The bell is the turning shell of a fan motor: it carries the magnets' steel ring inside and the fan wheel outside. Levels run from the wheel's seat (0) towards the inlet.

- Wheel: 1.52 mm plate, bore 186, six M6 at radius 102.5, first at 22.5°; 3 mm index pin at −7.5°.
- Shaft: 20.03 mm, its hub seat from 25 up to 54.5.
- Steel ring: Ø140.09, knurled so that it still holds when heat slackens the press fit, from −46.5 to 23.5; above it a 2 mm plastic cage, Ø135.8.
- Live winding up to 31.5, within radius 56; keep 6 mm away, as the rotor is unearthed.
- Rim runs to −57 between fixed rings of Ø137 and Ø149.
- Plastic cooling ring: bore 146, from −32 to −48, held by 0.5 mm barbs and driven by two 4.5 mm notches, Ø150–154, above −32.
- Balancing: 6 mm plugs, all round.
- 7.2 N·m, 2,970 rpm, 20 % overspeed; sheds the motor's heat.
- 3,000 yearly.

Fins, hub and wheel seat in one piece call for die-cast A380, turned from both ends so that ring bore, shaft bore and spigot run true.

The spigot is 185.96 mm, 0.04 mm under the wheel's bore. Bosses bring the 5 mm seat to 11 mm, which gives the M6 screws enough thread in aluminium.

Inside, the 140 mm bore ends in a 1.8 mm ledge that stops the steel ring. Nine vanes brace the hub and stir the air; they end at level 38, 6.5 mm above the winding. Nine feet back the plastic cage.

Outside, 18 fins shed heat. They thicken from 2.6 mm to 4 mm at the foot, as draft. Between them, 18 holes take balance plugs at 82.5 mm radius. Nine pockets lighten the end face and leave 3 mm spokes.

The skirt is 3 mm thick where the cooling ring sits, with a groove 0.5 mm deep for its barbs and two 4 mm ribs to drive it.

CAD program (CadQuery, mm):

```python
"""Rotor bell."""

import math
import cadquery as cq

SCREW_R = 102.5
SCREW_AT = 22.5
WHEEL_SCREWS = (SCREW_R, SCREW_AT, 360, 6)
INDEX = (SCREW_R * math.cos(math.radians(SCREW_AT - 30)), SCREW_R * math.sin(math.radians(SCREW_AT - 30)))
INDEX_D = 3
FACE_Z, FACE_R, CROWN_R, WALL_R = 54.5, 52, 48, 74
RECESS_Z, RECESS_R = 51.5, 17
POCKETS, POCKET_Z, POCKET_IN, POCKET_OUT, SPOKE = 9, 50.5, 23, 38.5, 3
FINS, FIN_AT, FIN_T, FIN_FOOT_R, FIN_TOP_R, FIN_ROUND = 18, -2, 2.6, 88.5, 74.5, 18
DECK_Z, DECK_R, DECK_T = 14.5, 91, 6
PLATE_BORE = 186
WHEEL_PLAY = 0.04
SPIGOT_R, SPIGOT_H = (PLATE_BORE - WHEEL_PLAY) / 2, 6
PLUG_D = 6
PLUG_HOLES = (82.5, FIN_AT + 180 / FINS, 360, FINS)
SEAT_R, SEAT_T, SEAT_BOSS = 111, 5, 11
HUB_Z, HUB_R, RIM_Z, BORE_R, LEDGE_R = 25, 16, -57, 70, 68.2
VANE_Z, VANE_T = 38, 3.4  # 6.5 clear of the winding, as ceramic balls leave the rotor unearthed
SKIRT_R, COOLER_Z = 73, -32  # turned seat of the cooling ring
COOLER_H = 16
BEAD = 0.5
BEAD_W = 5
OVERTRAVEL = 0.4
BEAD_Z = COOLER_Z - COOLER_H - OVERTRAVEL + BEAD_W
KEYS, KEY_R, KEY_W = 2, 77, 4  # ribs that drive the cooling ring
CORE_L = 65
CORE_Z = -44
MAGNET_L = 70
CAGE_R = 60
CAGE_T = 2
RING_Z = CORE_Z - (MAGNET_L - CORE_L) / 2
SHAFT_D = 20
LEAD_IN = (0.5, 1.5)


def turned(*corners):
    """A solid of revolution about z from corners (r, z) or (r, z, fillet)."""
    points = [c[:2] for c in corners]
    section = cq.Sketch().polygon(points + points[:1])
    for r, z, radius in (c for c in corners if len(c) == 3):
        section = section.reset().vertices(cq.selectors.NearestToPointSelector((r, z, 0))).fillet(radius)
    return cq.Workplane("XZ").placeSketch(section.reset()).revolve(360, (0, 0, 0), (0, 1, 0))


def bell_fin():
    foot = FIN_T / 2 + (FACE_Z - DECK_Z) * math.tan(math.radians(1))
    side = (
        cq.Workplane("XZ", origin=(0, FIN_T, 0))
        .polyline([(CROWN_R, DECK_Z), (FIN_FOOT_R, DECK_Z), (FIN_TOP_R, FACE_Z - 0.5), (CROWN_R, FACE_Z - 0.5)])
        .close()
        .extrude(2 * FIN_T)
        .edges("|Y").edges(">Z").edges(">X")
        .fillet(FIN_ROUND)
    )
    draft = (
        cq.Workplane("YZ")
        .polyline([(-foot, DECK_Z), (foot, DECK_Z), (FIN_T / 2, FACE_Z), (-FIN_T / 2, FACE_Z)])
        .close()
        .extrude(DECK_R)
    )
    return (
        side.intersect(draft)
        .edges("not |Y")
        .filter(lambda e: e.Center().x > FACE_R and e.Center().z > DECK_Z + 1)
        .fillet(0.9)
    )


def motor_room():  # the bell's inside, with the hub and a shoulder for the flux ring
    ledge, floor = RING_Z + MAGNET_L, 50
    room = turned((0, RIM_Z), (BORE_R, RIM_Z), (BORE_R, ledge), (LEDGE_R, ledge), (BORE_R - 3, 44.5, 16), (45, 49.5, 10),
                  (POCKET_OUT, 47.5), (HUB_R + 0.8, 47.5, 2), (HUB_R, HUB_Z), (0, HUB_Z))
    # vanes brace the hub and stir the motor's air; their feet back the magnet cage
    for inner, thick, level in ((HUB_R - 2, VANE_T, VANE_Z), (CAGE_R + 2, VANE_T + 1, ledge + CAGE_T + 0.1)):
        vanes = (
            cq.Workplane("XY", origin=(0, 0, floor))
            .polarArray(inner, FIN_AT, 360, POCKETS)
            .rect(WALL_R - inner, thick, centered=(False, True))
            .extrude(level - floor, taper=2.5)
        )
        room = room.cut(vanes)
    return room


def bell_body():
    crown, under = FACE_Z + 1, DECK_Z - DECK_T
    bell = turned((0, RECESS_Z), (RECESS_R - 0.7, RECESS_Z, 0.8), (RECESS_R, crown), (CROWN_R, crown),
                  (CROWN_R + 0.3, FACE_Z), (FACE_R, FACE_Z), (FACE_R + 0.4, 50.5, 0.8), (WALL_R - 2, 48, 20),
                  (WALL_R, DECK_Z, 2), (DECK_R, DECK_Z, 1), (DECK_R + 0.4, SPIGOT_H, 0.6), (SPIGOT_R - LEAD_IN[0], SPIGOT_H), (SPIGOT_R, SPIGOT_H - LEAD_IN[1]),
                  (SPIGOT_R, 0), (SEAT_R, 0), (SEAT_R, -SEAT_T), (88.2, -SEAT_T, 1.5), (87.4, under, 1.5),
                  (WALL_R + 1.3, under, 1.5), (WALL_R + 0.2, COOLER_Z), (SKIRT_R, COOLER_Z), (SKIRT_R, RIM_Z), (0, RIM_Z))
    fin = bell_fin().val()
    fins = cq.Workplane("XY").polarArray(0, FIN_AT, 360, FINS).eachpoint(lambda loc: fin.moved(loc))
    outline = (
        cq.Sketch()
        .circle(POCKET_OUT)
        .circle(POCKET_IN, mode="s")
        .parray(CROWN_R / 2, FIN_AT, 360, POCKETS)
        .rect(CROWN_R, SPOKE, mode="s")
        .reset()
        .vertices()
        .fillet(1.5)
        .reset()
    )
    pockets = (
        cq.Workplane("XY", origin=(0, 0, crown))
        .placeSketch(outline)
        .extrude(POCKET_Z - crown, taper=6)
        .faces("<Z").edges()
        .fillet(0.6)
    )
    # screw bosses
    bosses = (
        cq.Workplane("XY", origin=(0, 0, -SEAT_T))
        .polarArray(*WHEEL_SCREWS)
        .circle(7)
        .extrude(SEAT_T - SEAT_BOSS, taper=3)
    )
    key_h = under + 1 - COOLER_Z
    spread = 2 * key_h * math.tan(math.radians(1))
    keys = (
        cq.Workplane("XY", origin=(0, 0, under + 1))
        .polarArray(KEY_R - 3.5 / 2, 0, 360, KEYS)
        .rect(3.5 + spread, KEY_W + spread)
        .extrude(-key_h, taper=1)
    )
    return bell.union(fins).cut(motor_room()).cut(pockets).union(bosses).union(keys)


bead = (
    cq.Workplane("XY", origin=(0, 0, BEAD_Z - BEAD_W))
    .circle(WALL_R)
    .circle(SKIRT_R - BEAD)
    .extrude(BEAD_W)
)

result = (
    cq.Workplane("XY", origin=(0, 0, FACE_Z + 1))
    .newObject([bell_body().val()])
    .pushPoints([(0, 0)]).hole(SHAFT_D)
    .polarArray(*PLUG_HOLES).hole(PLUG_D)
    .polarArray(*WHEEL_SCREWS).hole(6)
    .pushPoints([INDEX]).hole(INDEX_D)
    .cut(bead)
)
```
